- Hose-side half of a pipe union that seals metal to metal and is remade many times, with the axes sometimes slightly tilted.
- All positions outward from the hose core's cut, unless stated.
- Core: bore 33 mm, 33.4 mm outside at the cut. Its corrugations need backing from within past 18 mm inward, but not beyond 19.4 mm. The weld bead ends 3 mm outward.
- Mating seat: 90 degree cone, 38 mm at its mouth, which lies at 26.4 mm. A pipe behind it may come as near as 29.2 mm.
- Nut: slides on from the hose end before welding. Its lip (bore 34 mm, edge chamfered 0.5 mm) pulls at 21 mm; its M45 × 2 thread is 42.8 mm over the crests.
- Clamp load 11 kN; water at 20.7 bar, 76 l/min.
- Need: 5,000 a year.

A ball in a cone seals on one circle even when the axes tilt, so the nose is a ball of 25 mm radius. It touches the 90 degree cone at 25 × √2 = 35.4 mm diameter. It is cut back to 33 mm diameter and ends at 28.8 mm, about 0.4 mm short of the deepest pipe.

The shoulder is 42 mm in diameter, which passes inside the nut's thread. The lip bears on it from 35 to 42 mm, 423 mm², at 26 MPa under 11 kN. The neck is 33.4 mm, so the lip slides with 0.3 mm of gap all round.

Inside the hose a 32.5 mm tube end reaches 19 mm, and its step butts on the cut. The bore is 25.4 mm, flared to 29 mm toward the core.

Everything is round, so it is turned from 45 mm hollow bar in 316. The ball is finished in a second chucking with a fine feed.

CAD program (OpenSCAD, mm):

```openscad
// Tailpiece. Tube end, weld neck, the shoulder that the nut pulls on, and the ball that seals.

$fn = 96;

BORE = 25.4;
EDGE = 0.5;
WELD_BORE = 29;  // the bores flare out toward the core
FLARE_L = 6;
PIPE_D = 33.4;
CORE_BORE = 33;
PILOT_D = CORE_BORE - 0.5;  // each fitting's tube end centres it, and backs the corrugations that welding softens
PILOT_L = 19;  // past the core's third valley, at 18, and short of the limit at 19.4
NECK_L = 21;
SHOULDER_D = 42;
SHOULDER_L = 4;
BALL_R = 25;
BALL_Z = 10;  // its centre, from the core's cut
NOSE_D = 33;  // the nose is cut back to here, clear of the deepest pipe
BALL_STEPS = 8;

// (radius, z) points from (diameter, z) points.
function radial(profile) = [for (p = profile) [p[0] / 2, p[1]]];

WELD_END = [[PILOT_D - 2 * EDGE, -PILOT_L], [PILOT_D, EDGE - PILOT_L], [PILOT_D, 0], [PIPE_D, 0]];  // the step butts on the core's cut
FLARE = [[WELD_BORE, -PILOT_L], [BORE, FLARE_L - PILOT_L]];
SHOULDER_Z = NECK_L + SHOULDER_L;
BALL_FOOT_D = 2 * sqrt(pow(BALL_R, 2) - pow(SHOULDER_Z - BALL_Z, 2));
TAIL_L = BALL_Z + sqrt(pow(BALL_R, 2) - pow(NOSE_D / 2, 2));
TAIL_NECK = concat(WELD_END, [[PIPE_D, NECK_L], [SHOULDER_D, NECK_L]]);
SHOULDER = [[SHOULDER_D, SHOULDER_Z - EDGE], [SHOULDER_D - 2 * EDGE, SHOULDER_Z], [BALL_FOOT_D, SHOULDER_Z]];

// the ball nose, between its foot and its cut end
BALL_FOOT_A = acos(BALL_FOOT_D / 2 / BALL_R);
BALL_NOSE_A = acos(NOSE_D / 2 / BALL_R);
BALL_NOSE = [
    for (i = [1 : BALL_STEPS - 1])
        let (a = BALL_FOOT_A + (BALL_NOSE_A - BALL_FOOT_A) * i / BALL_STEPS)
            [BALL_R * cos(a), BALL_Z + BALL_R * sin(a)]
];

module tailpiece() {
    rotate_extrude()
        polygon(concat(
            radial(concat(TAIL_NECK, SHOULDER)),
            BALL_NOSE,
            radial([
                [NOSE_D, TAIL_L],
                [BORE + 2 * EDGE, TAIL_L],
                [BORE, TAIL_L - EDGE],
                FLARE[1],
                FLARE[0]
            ])
        ));
}

tailpiece();
```
